- Seals the rear cover of a motor against water jets. Datum: shaft axis, y up, in mm.
- Cover: a recess 1.2 deep, 82.8 over its side flats and 43.9 in radius between them, with a flat top at y 44.6. Metal stops set this depth. Between x ±28.9 the recess runs on to that top and to y -43.4 below, where its corners have a radius of 5.9; it passes round each screw at the same radius.
- Cover screws: M4 at (±37.5, ±23), each in a stop pad 6.6 across.
- A round lip on the cover, 75.6 across, passes through the gasket, as do two pegs, 3.8 across, at (±24.7, 40.1).
- Housing face opposite: flat, open inside a diameter of 82.4 and 76.5 over the flats; between x ±27 the opening runs on to y 42.5 at the top, and between x ±26 to y -41.2 below. Bosses of radius 5.6 stand round the screws.
- The screw holes are open to the outside.
- Oil mist, warm housing, opened now and then for service.
- 8,000 needed a year.

The face is flat and the seal is opened only for service, so a gasket cut from sheet is enough, and a steel-rule die costs little. FKM stands oil and heat.

Sheet of 1.5 mm in a 1.2 mm recess is squeezed by 20%, whatever the screws' torque. Rubber keeps its volume, so it needs room to spread. I cut it to 81.5 mm over the flats, 0.65 mm short of the recess on each side, and give it a 76.8 mm bore round the 75.6 mm lip.

Water can follow the screws, so the gasket passes inside them. Open notches of 7.4 mm diameter clear the stop pads. Between notch and boss edge 1.9 mm of rubber still lies on metal, the narrowest place there.

Two 4 mm holes fit over the pegs. With the notches they hold the gasket in place while the cover is put on.

The model, in CadQuery:

```python
"""Cover gasket. It passes inside the cover's screws, and its notches and the two pegs locate it."""

import math
import cadquery as cq

FLANGE = 89
BODY_D, BODY_FLATS = 89, 84
LOBE_FAR, LOBE_NEAR, LOBE_R, LOBE_BLEND = 37.5, 23, 6.5, 2
BODY_TOP = LOBE_FAR + LOBE_R
PAD_HALF = LOBE_NEAR + LOBE_R
PAD_TOP, PAD_CORNER = 45.2, 1.5  # flat top of the body's section, before proud is added
REAR_PROUD = 0.5
TIE_BOLTS = [(sx * LOBE_FAR, sy * LOBE_NEAR) for sy in (1, -1) for sx in (1, -1)]
COVER_GASKET_T = 1.5
COVER_RIM = 1.1
COVER_GASKET_FLATS, COVER_GASKET_BORE, COVER_GASKET_NOTCH = 81.5, 76.8, 7.4  # they leave the squeezed rubber room in the recess
COVER_PEGS, COVER_PEG_D = [(side * 24.7, 40.1) for side in (1, -1)], 3.8  # they enter only the top corners of the housing


def body_outline(thickness, proud=0.0, padded=False):
    """The body's section, grown by proud; padded gives it the square shoulders of the rear sections."""
    flats = cq.Workplane("XY").rect(BODY_FLATS + 2 * proud, 2 * BODY_TOP - 2).extrude(thickness)
    block = (
        cq.Workplane("XY")
        .rect(2 * (PAD_HALF + proud), 2 * (BODY_TOP + proud))
        .extrude(thickness)
        .edges("|Z")
        .fillet(LOBE_R + proud)
    )
    outline = cq.Workplane("XY").circle(BODY_D / 2 + proud).extrude(thickness).intersect(flats).union(block)
    if padded:
        pad = (
            cq.Workplane("XY")
            .center(0, (PAD_TOP + proud) / 2)
            .rect(2 * (PAD_HALF + proud), PAD_TOP + proud)
            .extrude(thickness)
            .edges("|Z")
            .fillet(max(PAD_CORNER + proud, 0.5))
        )
        outline = outline.union(pad)
    lobes = cq.Workplane("XY").pushPoints(TIE_BOLTS).circle(LOBE_R + proud).extrude(thickness)
    outline = outline.union(lobes)

    def is_root(edge):
        c = edge.Center()
        return abs(math.hypot(c.x, c.y) - BODY_D / 2 - proud) < 1e-4 and abs(c.x) < BODY_FLATS / 2 + proud - 1e-3

    return outline.edges("|Z").filter(is_root).fillet(LOBE_BLEND - proud)


gasket = (
    body_outline(COVER_GASKET_T, REAR_PROUD - COVER_RIM - 0.15, padded=True)
    .intersect(cq.Workplane("XY").rect(COVER_GASKET_FLATS, 2 * FLANGE).extrude(COVER_GASKET_T))
    .cut(cq.Workplane("XY").circle(COVER_GASKET_BORE / 2).extrude(COVER_GASKET_T))
    .cut(cq.Workplane("XY").pushPoints(TIE_BOLTS).circle(COVER_GASKET_NOTCH / 2).extrude(COVER_GASKET_T))
    .cut(cq.Workplane("XY").pushPoints(COVER_PEGS).circle(COVER_PEG_D / 2 + 0.1).extrude(COVER_GASKET_T))
)
for x, y in TIE_BOLTS:
    gasket = gasket.cut(
        cq.Workplane("XY")
        .box(LOBE_R, 2 * LOBE_R, COVER_GASKET_T, centered=(False, True, False))
        .rotate((0, 0, 0), (0, 0, 1), math.degrees(math.atan2(y, x)))
        .translate((x, y, 0))
    )

result = gasket
```
